On top of a post at the front of a patrol robot stands a lidar. The part to design joins the two and keeps the lidar's heading after a swap. Heights run from the post's top face.

- Post: a flat ring of 107 mm outside and 60 mm inside diameter. Four M5 screws come up through it on a 95 mm circle, at 45 degrees to straight ahead; they reach 6.2 mm above its face at most.
- The rear two screws also hold a sun peak.
- Lidar: 103 mm diameter, 0.83 kg. It has a central 1/4-20 thread and two holes for 4 mm dowels, 88.9 mm apart across the robot.
- Its window starts 19 mm above its base and must stay clear.
- Its lead leaves at the rear, 11 mm above its base.
- Rain must not collect round the lidar.
- 120 a year.

A flat disc, turned from 6061 bar, suits the round lidar and the round post. The outside is 110 mm, so rain drips off 1.5 mm outside the post's ring.

The disc is 6.5 mm thick. That is enough for the M5 threads, whose screws then end below the lidar's base. The central 6.8 mm hole passes the lidar's own screw from below. Two reamed 4 mm holes take the dowels, which set the heading.

The disc has no rim. The window begins at 6.5 + 19 = 25.5 mm, so a rim up to 24 mm would protect the base and stay 1.5 mm under the window. But about 1 ml of rain would stay in a 0.2 mm gap round the lidar, and a drain hole couldn't empty it. Where water wets the walls, so narrow a gap holds a column some 70 mm high, and this one would be only 24 - 6.5 = 17.5 mm deep. The dowels and the central screw hold the lidar without a rim, and its lead leaves freely at the rear.

The disc stands out 3.5 mm all round the lidar, and a flat ledge of that width would hold drops. So a 3.5 mm chamfer slopes down from the lidar's side to the edge, and the rain runs off.

The part in FreeCAD (millimetres):

```python
"""Lidar seat."""

import math

import FreeCAD as App
import Part
from FreeCAD import Vector

RING_PCD = 95
SEAT_D = 110
LIDAR_D = 103
SEAT_T, LIDAR_PINS = 6.5, 88.9  # the lidar's two dowels keep its heading
TRIPOD_HOLE = 6.8
SIDES = (-1, 1)


def ring(pcd, count, first=0):
    angles = [math.radians(first + k * 360 / count) for k in range(count)]
    return [Vector(pcd / 2 * math.cos(a), pcd / 2 * math.sin(a), 0) for a in angles]


def spin(*corners):
    """Revolves (radius, z) corners about Z."""
    points = [Vector(r, 0, z) for r, z in corners]
    face = Part.Face(Part.makePolygon(points + points[:1]))
    return face.revolve(Vector(0, 0, 0), Vector(0, 0, 1), 360)


SEAT_SCREWS = ring(RING_PCD, 4, 45)
LIDAR_DOWELS = [Vector(s * LIDAR_PINS / 2, 0, 0) for s in SIDES]

slope = (SEAT_D - LIDAR_D) / 2  # sheds the rain from the lidar's side outward
seat = spin(
    (TRIPOD_HOLE / 2, 0),
    (SEAT_D / 2 - 0.5, 0),
    (SEAT_D / 2, 0.5),
    (SEAT_D / 2, SEAT_T - slope),
    (SEAT_D / 2 - slope, SEAT_T),
    (TRIPOD_HOLE / 2, SEAT_T),
)
holes = [Part.makeCylinder(5 / 2, SEAT_T, p) for p in SEAT_SCREWS]
holes += [Part.makeCylinder(4 / 2, SEAT_T, p) for p in LIDAR_DOWELS]

result = seat.cut(holes)
Part.show(result)
```
